Two wheel arms hang on this plate, which also closes the robot's left side. From the tilt axis (mm back, up), root pins of 16 mm are pressed in at (70.1, −20.9) and (290.1, −20.9). Each arm is set by hand to 35, 22 or 9° below level. Measured from the arm's line away from its wheel, it carries 3 mm pins at 22 mm radius, ±70.5° and ±109.5°, reaching 3 mm in; an 8 mm stop pin at 19 mm, 0°; and an 11 mm plug at 18.5 mm, 180°. Round each root a rubber ring, 60 mm outside, 50 mm inside and 1 mm thick, is glued to the plate and seals slots and pin holes against the arm. Torque reaches 86 N·m. M4 screws enter the pod at (−34.5, ±28.9), (55, 40.2), (170, 29.9), (280, 20), (35, −45), (150, −45), (250, −45). An encoder needs M3 threads at (±16, 0). The pod's outline is 53 mm radius round the tilt axis and 40 mm round a point 290 mm back and 13 mm lower. Build 40 a year.

Hard pins drop into this plate again and again, and aluminium holes would wear oval. I use 5 mm S355, laser-cut; the accurate holes are drilled in a jig, and the plate is coated black with these holes and the threads masked: 0.05 mm of paint on the wall would take up all the play of the 3 mm pins.

Three heights for four pins make twelve 3.1 mm holes round each root. They fall 13° apart in two rows, with 1.9 mm of steel between them. At 86 N·m each pin presses with 980 N on 3 × 3 mm, or 109 MPa, far below the steel's 355.

Arc slots of 26° let the stop pin and the plug follow the arm. The stop pin's slot is 8.3 mm wide and its ends limit the travel. The M4 screws are countersunk so that the arms swing past them. The outline lies 0.5 mm inside the pod's edge.

The part in FreeCAD (millimetres):

```python
"""Left plate, drawn where it sits in the robot: x points left, y back, z up.

The tilt axis lies at y = -90, z = 169; the plate's inner face is at x = 110.
"""

import math

import FreeCAD as App
import Part
from FreeCAD import Vector

TYRE_D, WHEELBASE = 170, 220
ARM_L, ARM_DROP, ARM_LIFT = 110, 35, 26  # length; angle below level at full ride height; how far it can be raised
TILT_Y = -90
TILT_Z = 169
SIDES = (-1, 1)
CLEAR = {3: 3.4, 4: 4.5, 5: 5.5}
SUNK_D = {3: 6.72, 4: 8.96, 5: 11.2}
ROOT_CABLE_R = 18.5
WHEEL_PLUG_D = 11
STOP_R = 19
STOP_D = 8
INDEX_R = 22
INDEX_HOLE = 3.1
HEIGHTS = 3
PIN_D = 16
NOSE_R, TAIL_R, TAIL_Y, BELLY_Z = 53, 40, 200, 116
NOSE, TAIL = (TILT_Y, TILT_Z), (TAIL_Y, BELLY_Z + TAIL_R)
SLOPE = 2 * math.degrees(math.atan((NOSE_R - TAIL_R) / (TAIL_Y - TILT_Y)))  # of the deck; the belly is level
BAY_X = 80
POD_W = 30
PLATE_T = 5
PLATE_X = BAY_X + POD_W
BOSS_INSET = 8
BOSS_ANGLES = (140, 220)
BOSS_TOP_Y = (-35, 80, 190)
BOSS_LOW_Y = (-55, 60, 160)
ENCODER_HOLE = 16


def sin(degrees):
    return math.sin(math.radians(degrees))


def cos(degrees):
    return math.cos(math.radians(degrees))


def polar(r, angle):
    """A step of length r in the plate's plane, at an angle from y towards z."""
    return Vector(0, r * cos(angle), r * sin(angle))


def top_z(y, inset=0):
    """Height of the pods' sloping top."""
    return TILT_Z + (NOSE_R - inset) / cos(SLOPE) - (y - TILT_Y) * sin(SLOPE) / cos(SLOPE)


ROOT_Z = TYRE_D / 2 + ARM_L * sin(ARM_DROP)
ROOTS = [(axle * WHEELBASE / 2 + ARM_L * cos(ARM_DROP), ROOT_Z) for axle in (-1, 1)]
INDEX_ANGLES = [a * 90 + b * HEIGHTS * ARM_LIFT / (HEIGHTS - 1) / 2 for a in SIDES for b in SIDES]
INDEX_HOLES = [(y + INDEX_R * cos(a), z + INDEX_R * sin(a)) for y, z in ROOTS
               for a in (ARM_DROP + pin - k * ARM_LIFT / (HEIGHTS - 1) for pin in INDEX_ANGLES for k in range(HEIGHTS))]
BOSSES = ([(TILT_Y + (NOSE_R - BOSS_INSET) * cos(a), TILT_Z + (NOSE_R - BOSS_INSET) * sin(a)) for a in BOSS_ANGLES]
          + [(y, top_z(y, BOSS_INSET)) for y in BOSS_TOP_Y] + [(y, BELLY_Z + BOSS_INSET) for y in BOSS_LOW_Y])
ENCODER_HOLES = [(TILT_Y + s * ENCODER_HOLE, TILT_Z) for s in SIDES]
OUT = Vector(1, 0, 0)


def drill(points, d):
    """Cylinders through the plate at (y, z)."""
    return [Part.makeCylinder(d / 2, PLATE_T, Vector(PLATE_X, y, z), OUT) for y, z in points]


def countersink(points, d):
    """Clearance holes at (y, z), sunk from the outer face."""
    depth = (SUNK_D[d] - d) / 2
    return drill(points, CLEAR[d]) + [
        Part.makeCone(d / 2, SUNK_D[d] / 2, depth, Vector(PLATE_X + PLATE_T - depth, y, z), OUT) for y, z in points]


def hull(a, ra, b, rb):
    """Two circles and the tangents between them."""
    a, b = Vector(PLATE_X, *a), Vector(PLATE_X, *b)
    way = math.degrees(math.atan2(b.z - a.z, b.y - a.y))
    spread = math.degrees(math.acos((ra - rb) / (b - a).Length))
    up, down = way + spread, way - spread
    return Part.Face(Part.Wire([
        Part.Arc(a + polar(ra, up), a + polar(ra, way + 180), a + polar(ra, down)).toShape(),
        Part.LineSegment(a + polar(ra, down), b + polar(rb, down)).toShape(),
        Part.Arc(b + polar(rb, down), b + polar(rb, way), b + polar(rb, up)).toShape(),
        Part.LineSegment(b + polar(rb, up), a + polar(ra, up)).toShape(),
    ]))


def flank(more=0):
    """The body's outline in (y, z), grown by more."""
    return hull(NOSE, NOSE_R + more, TAIL, TAIL_R + more)


def plate_slots():
    """Arc slots round each arm root: (centre, radius, first angle, width), for the wheel's plug and the stop pin."""
    return [(root, r, ARM_DROP - ARM_LIFT + turn, w) for root in ROOTS for r, turn, w in ((ROOT_CABLE_R, 180, WHEEL_PLUG_D + 1), (STOP_R, 0, STOP_D + 0.3))]


def arc_slot(root, r, start, width):
    """An arc slot with round ends, through the plate."""
    c = Vector(PLATE_X, *root)
    end, middle = start + ARM_LIFT, start + ARM_LIFT / 2
    inner, outer = r - width / 2, r + width / 2
    wire = Part.Wire([
        Part.Arc(c + polar(outer, start), c + polar(outer, middle), c + polar(outer, end)).toShape(),
        Part.Arc(c + polar(outer, end), c + polar(r, end) + polar(width / 2, end + 90), c + polar(inner, end)).toShape(),
        Part.Arc(c + polar(inner, end), c + polar(inner, middle), c + polar(inner, start)).toShape(),
        Part.Arc(c + polar(inner, start), c + polar(r, start) + polar(width / 2, start - 90), c + polar(outer, start)).toShape(),
    ])
    return Part.Face(wire).extrude(OUT * PLATE_T)


plate = flank(-0.5).extrude(OUT * PLATE_T)
cuts = [arc_slot(*slot) for slot in plate_slots()]
cuts += drill(ROOTS, PIN_D)
cuts += drill(INDEX_HOLES, INDEX_HOLE)
cuts += countersink(BOSSES, 4)
cuts += drill(ENCODER_HOLES, 3)
for tool in cuts:
    plate = plate.cut(tool)

result = plate
Part.show(result)
```
